Please design the top cover of a self-driving carrier. It closes the gap between a deck plate and a lifting platform, and is wiped daily. Heights are from the floor, y from the carrier's middle, front negative.

- Deck plate below: 430 by 620 mm, corners R80, top at 271 mm.
- Platform: 384 by 448 mm, corners R45, centred at y = -12. It rises and sinks through the cover, its top between 340 and 294 mm; no finger may fit beside it.
- Sensor post: a steel upright 84 by 6 mm comes through at y = -266 to -260, with cables just in front of it.
- Four sonars, 16 mm across, look out of the front corners 292 mm high, at 28 and 51 degrees round from the side, tilted 28 degrees up.
- A parked load slides off sideways over one long side, its feet 314 mm above the floor.

60 a year.

It is a large shell that curves both ways, so I vacuum form it from ABS, 3 mm thick, over a one-sided tool. The edge leans in about 6 degrees to release, and its corners are rounded at 22 and 24 mm.

From a 23 mm edge the surface slopes up to a flat top at 327 mm. The slope matters on the side where the load leaves. The platform's opening leaves only 20 mm of cover there, and its rim stands at about 305 mm, so the load's feet pass with 9 mm to spare. A box-shaped cover of full height would stop them.

The opening is 390 by 454 mm, 3 mm clear of the platform all round. A second one, 96 by 34 mm, passes the upright and the cables in front of it. Both are routed after forming. The sonar holes are drilled in a jig, since each points its own way.

That gap alone keeps fingers out only while the platform fills the opening. When the platform is down, its top lies 30 mm below the rim's underside at the front and rear, and without a wall there a finger that reaches in is caught as the platform rises. So the opening has a liner: a wall of 3 mm ABS, 390 by 454 mm inside, bonded under the rim all round and reaching down to 288 mm, which is 6 mm below the top of the sunk platform. It is a strip of sheet, bent warm at the corners, with its upper edge trimmed to the cover's slope and its ends meeting at the rear.

The part in build123d (millimetres):

```python
"""Deck cover."""

import math
from build123d import *

SIDES = (-1, 1)
UP = (0, 0, 1)
HALF_W = 215
WALL = 3
BOND = 0.1
BASE_L, BASE_R = 620, 80
CORNER_X, CORNER_Y = HALF_W - BASE_R, BASE_L / 2 - BASE_R
DECK_Z = 271
DECK_TOP = 327
DECK_EDGE = [(-0.6, -6, 0), (2.3, 23, 22), (54, DECK_TOP - DECK_Z, 24)]
PLATFORM = (384, 448, 45)
PLATFORM_Y = -12
DECK_OPENING = (PLATFORM[0] + 6, PLATFORM[1] + 6, PLATFORM[2] + 3)
DECK_LINER = (DECK_OPENING[0] + 2 * WALL, DECK_OPENING[1] + 2 * WALL, DECK_OPENING[2] + WALL)
LINER_Z = 288  # 6 below the top of the sunk platform
SONAR_TURNS, SONAR_RISE, SONAR_R, SONAR_Z, SONAR_D = (28, 51), 28, 76.2, 292, 16
POST_WAY = (96, 34, 9)
POST_WAY_Y = -273


def at_x(x):
    """Sketch plane with y across and z up; it extrudes to the right."""
    return Plane.YZ.offset(x)


def at_y(y):
    """Sketch plane with x across and z up; it extrudes to the front."""
    return Plane.XZ.offset(-y)


def at_z(z):
    return Plane.XY.offset(z)


def sin(degrees):
    return math.sin(math.radians(degrees))


def cos(degrees):
    return math.cos(math.radians(degrees))


def rounded(points):
    """A polygon through (u, v) or (u, v, corner radius)."""
    area = sum(a[0] * b[1] - b[0] * a[1] for a, b in zip(points, [*points[1:], points[0]]))
    with BuildSketch() as shape:
        Polygon(*[p[:2] for p in (points if area > 0 else points[::-1])], align=None)
        for u, v, *radius in points:
            if any(radius):
                fillet(shape.vertices().sort_by_distance((u, v, 0))[0], radius[0])
    return shape.sketch


def beside(path, by):
    """The line that runs beside a path of (u, v, radius), on its left."""
    ways = [(Vector(*b[:2]) - Vector(*a[:2])).normalized() for a, b in zip(path, path[1:])]
    line = []
    for (u, v, radius), before, after in zip(path, [ways[0], *ways], [*ways, ways[-1]]):
        mitre = (before + after) * (by / (1 + before.dot(after)))
        line.append((u - mitre.Y, v + mitre.X, radius and radius - by * math.copysign(1, before.cross(after).Z)))
    return line


def pad(plane, shape, height, at=((0, 0),), mode=Mode.ADD):
    """Extrudes a sketch from a plane, at each of these points."""
    for u, v in at:
        extrude(plane * Pos(u, v) * shape, amount=height, dir=plane.z_dir, mode=mode)


def pocket(plane, shape, depth, at=((0, 0),)):
    """Cuts a sketch into the face that lies on a plane."""
    pad(plane, shape, -depth, at, Mode.SUBTRACT)


def disc(d, bore=0):
    with BuildSketch() as shape:
        Circle(d / 2)
        if bore:
            Circle(bore / 2, mode=Mode.SUBTRACT)
    return shape.sketch


def oblong(width, height, radius=0):
    with BuildSketch() as shape:
        RectangleRounded(width, height, radius) if radius else Rectangle(width, height)
    return shape.sketch


def span(u0, u1, v0, v1, radius=0):
    return Pos((u0 + u1) / 2, (v0 + v1) / 2) * oblong(abs(u1 - u0), abs(v1 - v0), radius)


def drill(plane, d, depth, at=((0, 0),)):
    pocket(plane, disc(d), depth, at)


def crown(edge, radius, wall=0):
    """Half section of a crowned cover: from its axis out to the edge rows, or the room a wall inside them."""
    line = beside([(radius - inset, z, r) for inset, z, r in edge] + [(0, edge[-1][1], 0)], wall)
    return [(0, line[0][1], 0), *line]


def cushion(edge, wall=0):
    """A crowned body on the carrier's plan."""
    section = rounded(crown(edge, BASE_R, wall))
    box = section.bounding_box()
    with BuildPart() as body:
        revolve(Pos(CORNER_X, CORNER_Y) * (Plane.XZ * section), Axis((CORNER_X, CORNER_Y, 0), UP), 90)
        pad(at_y(CORNER_Y), section, CORNER_Y, [(CORNER_X, 0)])
        pad(at_x(0), section, CORNER_X, [(CORNER_Y, 0)])
        pad(at_z(box.min.Y), span(0, CORNER_X, 0, CORNER_Y), box.size.Y)
        mirror(about=Plane.XZ)
        mirror(about=Plane.YZ)
    return body.part


def round_corner(sx, sy, turn, radius, z, rise=0):
    """The plane that looks out of a corner of the carrier, so many degrees on from its side."""
    out = Vector(sx * cos(turn), sy * sin(turn), 0)
    return Plane(Vector(sx * CORNER_X, sy * CORNER_Y, z) + out * radius, Vector(UP).cross(out), out * cos(rise) + Vector(0, 0, sin(rise)))


SONARS = [round_corner(sx, -1, turn, SONAR_R, SONAR_Z, SONAR_RISE) for sx in SIDES for turn in SONAR_TURNS]

with BuildPart() as room:  # under the cover; it leaves the liner standing, which is bonded in
    add(cushion(DECK_EDGE, WALL))
    pocket(at_z(DECK_TOP - DECK_Z), oblong(*DECK_LINER), DECK_TOP - LINER_Z, [(0, PLATFORM_Y)])

with BuildPart() as cover:
    with Locations((0, 0, DECK_Z)):
        add(cushion(DECK_EDGE))
        add(room.part, mode=Mode.SUBTRACT)
    split(bisect_by=at_z(DECK_Z + BOND))
    pocket(at_z(DECK_TOP), oblong(*DECK_OPENING), DECK_TOP - DECK_Z, [(0, PLATFORM_Y)])
    pocket(at_z(DECK_TOP), oblong(*POST_WAY), DECK_TOP - DECK_Z, [(0, POST_WAY_Y)])  # under the post
    for plane in SONARS:
        drill(plane.offset(3), SONAR_D, 12)

result = cover.part
```
